The running surface of a wheel that rolls on top of a power line conductor, bare from 8 to 30 mm across or iced up to 60, with 200 needed a year. From the wheel's axis and mid-plane, it sits between two metal discs on a hub of 13 mm radius; their inner faces are flat at 15 mm from the mid-plane out to a radius of 30.7, then flare as cones to a radius of 38.7 at 29 mm. The room round the wheel has a radius of 45 mm and is 64 wide. It carries about 200 N onto the wire and passes up to 6.8 N m, in rain and frost, and no wire may touch the discs.

Grip in the wet, ozone and frost point to EPDM, here at 75 Shore A. The groove has 120 degrees and spans nearly the whole 60 mm width, so the wire meets rubber wherever it lands. A groove of 90 degrees as wide would need a radius of 57 mm, and there is room for 45.

The flanks would meet at 27 mm radius, and the root is rounded by 3, less than the 4 mm radius of the thinnest wire, which therefore rests on both flanks. A 60 mm sleeve touches 15 mm from the middle, well inside the rubber. Over the discs' cones the rubber is 5 mm thick in the radial direction, so the metal backs the flanks.

It is bonded to the discs, and six 4 mm holes at 19.5 mm radius take pins through both: 6.8 / 0.0195 / 6 = 58 N on each. The groove is an undercut, so the press mould has a split ring.

The part in FreeCAD (millimetres):

```python
"""Tread."""

import math
import FreeCAD as App
import Part
from FreeCAD import Vector

WHEEL_R, WHEEL_HALF, DISC_T, HUB_R = 44, 18, 3, 13
TREAD_ROOT = 27
TREAD_HALF = 30
TREAD_SLOPE = math.tan(math.radians(30))
TREAD_T = 5
ROOT_FILLET = 3
WHEEL_PIN, WHEEL_PIN_R, WHEEL_PIN_ANGLES = (4, 35), 19.5, range(30, 360, 60)


def polar(radius, angles):
    return [(radius * math.cos(math.radians(a)), radius * math.sin(math.radians(a))) for a in angles]


def flipped(spots):
    return [(x, -y) for x, y in spots]


WHEEL_PINS = polar(WHEEL_PIN_R, WHEEL_PIN_ANGLES)


def dish(z):
    """The radius at which the tread lies on its disc."""
    return TREAD_ROOT - TREAD_T + TREAD_SLOPE * z


inside = WHEEL_HALF - DISC_T
half = [(HUB_R, inside), (dish(inside), inside), (dish(TREAD_HALF), TREAD_HALF), (WHEEL_R, TREAD_HALF), (WHEEL_R, (WHEEL_R - TREAD_ROOT) / TREAD_SLOPE)]

# The rounded root of the groove
lean = math.atan(TREAD_SLOPE)
fillet_centre = TREAD_ROOT + ROOT_FILLET / math.cos(lean)
root_end = (fillet_centre - ROOT_FILLET * math.cos(lean), ROOT_FILLET * math.sin(lean))

half.append(root_end)
points = [Vector(r, 0, z) for r, z in half[::-1] + flipped(half)]
outline = Part.makePolygon(points)
root = Part.Arc(points[-1], Vector(fillet_centre - ROOT_FILLET, 0, 0), points[0]).toShape()
profile = Part.Face(Part.Wire(outline.Edges + [root]))
tread = profile.revolve(Vector(0, 0, 0), Vector(0, 0, 1), 360)

pins = [Part.makeCylinder(WHEEL_PIN[0] / 2, 2 * inside, Vector(x, y, -inside)) for x, y in WHEEL_PINS]
tread = tread.cut(pins)

result = tread
Part.show(result)
```
